The front half of a pipette head's housing, 12,000 a year, covers a fixed frame with moving pistons and bears 121 °C steam and dilute bleach. Heights run from the tip cones' ends: it holds a comb plate, 73.6 by 18.9 mm, at 39.5 to 41.5 mm and a yoke, 29 by 18.9 mm, at 82.5 to 85.5 mm, closes on a 13.9 mm neck under a collar at 92 mm, meets the rear half in the plane of the cones, and covers the rim of an ejector bar, 73.2 by 18.4 mm, which moves from 21.5 down to 16.5 mm. To join the halves there is room 15 to 21 mm either side of the centre, between 45.2 and 51.2 mm, and beside the yoke above 82.5 mm; the frame carries the spring and tip forces, and the head may be 85 mm wide.

Since the frame takes the forces, this half only covers and locates. Unfilled PP is enough, and it bears steam and bleach. I mould it as an open tray, 77 mm wide and 11 mm deep without its bulge.

- **Walls:** the front is 1.5 mm thick. The sides start at 1.25 mm at the seam and thicken inward, because their inner faces lean 3.5° for the mould's shut-off at the open end.
- **Height:** the lower edge is at 15 mm, so the ejector's rim stays 1.5 mm inside. The top is at 90.5 mm, 1.5 mm under the collar.
- **Ribs:** pairs of 1 mm ribs, 3 mm deep, take the comb and the yoke between them. Chamfered corners lead the frame in.
- **Screws:** four bosses reach the seam, at ±18 mm above the comb and at ±20 mm beside the yoke. Their holes for 2.2 mm tapping screws are 9 mm deep and leave 2 mm of plastic in front.

The model, in CadQuery:

```python
"""Front shell. Heights count from the ends of the fitted tips, 45 mm below the tip cones' ends; the seam is at y = 0 and the front faces -y."""

import math
import cadquery as cq

DRAFT, SHUT_OFF = 0.6, 3.5  # the second where a mould's halves shut on each other
LEAN = math.tan(math.radians(DRAFT))
UP = (0, 0, 1)
FRONT = (0, -1, 0)
REAR = (0, 1, 0)
PILOT = 1.8
PITCH = 9
SPARE = 0.5
HEAD_W, HEAD_T, HEAD_R, HEAD_WALL = 77, 22, 6, 1.5
HEAD_Z, HEAD_CORNER_Z, HEAD_TOP = 60, 133, 135.5
SEAM_WALL = 1.25  # the shells' sides and top thicken from this at the seam
BULGE_Z, BULGE_H, BULGE_R = 100, 1.6, 18
PANEL_W, PANEL_H, PANEL_Z = 68, 9, 67
SHELL_SCREWS = [(x, z) for half, z in ((2 * PITCH, 93), (20, 130.5)) for x in (-half, half)]
ROOM_T = HEAD_T - 2 * HEAD_WALL
UPPER_COMB_Z = 84.5
COMB_T = 2
CROSSBAR_Z = 119
CROSSBAR_H = 8
YOKE_Z = CROSSBAR_Z + CROSSBAR_H + SPARE
YOKE_T = 3
NECK_D = 14
NECK_Z = YOKE_Z + YOKE_T


def rod(d, length, at=(0, 0, 0), way=UP):
    return cq.Solid.makeCylinder(d / 2, length, cq.Vector(at), cq.Vector(way))


def post(d, length, at, way=UP):
    """A boss or a core pin with draft, d across at its root."""
    return cq.Solid.makeCone(d / 2, d / 2 - LEAN * length, length, cq.Vector(at), cq.Vector(way))


def shell_body(wall):
    """The front half of the head's housing; with a wall, the room under it, whose sides lean as far as the core must at the open end."""
    rim, past, taper = (SEAM_WALL, 5, SHUT_OFF) if wall else (0, 0, DRAFT)
    half, depth = HEAD_W / 2 - rim, HEAD_T / 2 - wall
    body = (
        cq.Workplane("XZ")
        .moveTo(-half, HEAD_CORNER_Z - rim)
        .threePointArc((0, HEAD_TOP - rim), (half, HEAD_CORNER_Z - rim))
        .lineTo(half, HEAD_Z - past)
        .lineTo(-half, HEAD_Z - past)
        .close()
        .extrude(depth, taper=taper)
    )
    body = body.faces("<Y").edges("<X or >X").fillet(HEAD_R - wall)
    if not wall:
        body = body.faces(">Z").edges().filter(lambda e: e.Center().y < -0.1).fillet(1.2)
    rise = cq.Vector(0, -BULGE_H, HEAD_TOP - BULGE_Z)
    start = cq.Vector(0, BULGE_R - HEAD_T / 2, BULGE_Z) - rise.normalized() * 3
    bulge = (
        cq.Workplane("XY")
        .box(18, 16.3 - depth, HEAD_TOP - 0.5 - wall - (BULGE_Z - 2), centered=(True, False, False))
        .translate((0, -15, BULGE_Z - 2))
        .intersect(cq.Workplane(obj=rod(2 * (BULGE_R - wall), rise.Length + 5, start, rise)))
    )
    return body.union(bulge)


def shell_rib(x, low, high):
    """Its chamfers lead the frame in"""
    wall = -ROOM_T / 2
    side = [(wall - 1, low), (wall + 2, low), (wall + 3, low + 0.8), (wall + 3, high - 0.8), (wall + 2, high), (wall - 1, high)]
    return cq.Workplane("YZ", origin=(x - 0.5, 0, 0)).polyline(side).close().extrude(1)


inner = ROOM_T / 2
shell = shell_body(0).cut(shell_body(HEAD_WALL)).cut(rod(NECK_D - 0.05, 10, (0, 0, NECK_Z)))
for pitches, spans in (((0.5, 2, 3.5), [(UPPER_COMB_Z - 5, UPPER_COMB_Z - 0.15), (UPPER_COMB_Z + COMB_T, UPPER_COMB_Z + 8)]),
                       ((0.5, 1.5), [(YOKE_Z - 6, YOKE_Z), (NECK_Z, HEAD_TOP - 0.7)])):
    for s in (-1, 1):
        for k in pitches:
            for span in spans:
                shell = shell.union(shell_rib(s * k * PITCH, *span))

# screw bosses
webs = (
    cq.Workplane("ZX", origin=(0, -inner - 1, 0))
    .pushPoints([(z + 1.7, x) for x, z in SHELL_SCREWS[2:]])
    .rect(3.4, 4)
    .extrude(inner + 1, taper=DRAFT)
)
shell = shell.union(webs)
for x, z in SHELL_SCREWS:
    shell = shell.union(cq.Workplane(obj=post(5.2, inner + 1, (x, -inner - 1, z), REAR)))
for x, z in SHELL_SCREWS:
    shell = shell.cut(post(PILOT + 0.08, 9, (x, 0, z), FRONT))

groove = (
    cq.Workplane("XZ", origin=(0, -HEAD_T / 2, 0))
    .moveTo(0, PANEL_Z)
    .slot2D(PANEL_W, PANEL_H)
    .moveTo(0, PANEL_Z + 0.5)
    .slot2D(PANEL_W - 2, PANEL_H - 2.2)
    .extrude(-0.4)
)
result = shell.cut(groove)
```
